- Closes the gap under a high-pressure seal in a water swivel, so that the housing sees no pressure. 40 a year.
- Datum: its seat, the floor of a 24 mm pocket with a 12 mm hole through the middle.
- From above, an inlet nut presses on it with 55 kN. The nut's face is recessed to 12.4 mm diameter, and water at 3,000 bar fills that recess.
- A floating carbide bush, 10 mm outside and 5 mm bore, stands on it with a lapped foot. A 10 x 1.5 mm O-ring lies round that foot, in the nut's recess.
- A 5 mm stem turns in the bush at 1,500 rpm and passes through the disc without touching.
- The joint with the nut must open into a 3 mm vent centred 5 mm above the seat.

Over the 12 mm hole the disc has nothing beneath it, and that sets its thickness. The water pushes there with 300 × π/4 × (12² − 5²) = 28,000 N, for it also bears on the bush, whose bore is only 5 mm. At 5 mm thick the shear is 28,000 / (π × 12 × 5) = 149 MPa. Bending asks more: across a diameter, the load on each half and the hole's edge that carries it make a moment of 13 N m, which stretches the lower edge of the bore with 3 × 13,000 / (5² × 2.75 × ln(11.95 / 2.75)) = 386 MPa. Hardened 420 yields at over 1,300. The same 5 mm puts the joint with the nut in the middle of the vent.

I turn it from 420 stainless, harden it, and grind both faces flat and parallel, because the nut seals on bare metal, and the bush's lapped foot must stand flat inside its O-ring. On the seat 55 kN press with 184 MPa.

The outside is 23.9 mm, so the disc drops into its pocket. The bore is 5.5 mm, a quarter of a millimetre clear of the stem all round, so only the bush guides the stem. Both outer edges have a 0.5 mm chamfer, so it fits either way up.

CAD program (CadQuery, mm):

```python
"""Backup disc. Its seat is at z = 92, not at the origin; z rises toward the inlet nut."""

import cadquery as cq

WEB_TOP = 92
BACKUP_D = 24
BACKUP_TOP = 97
STEM_D = 5

result = (
    cq.Workplane("XY", origin=(0, 0, WEB_TOP))
    .circle((BACKUP_D - 0.1) / 2)
    .circle((STEM_D + 0.5) / 2)
    .extrude(BACKUP_TOP - WEB_TOP)
    .edges(cq.selectors.RadiusNthSelector(-1))
    .chamfer(0.5)
)
```
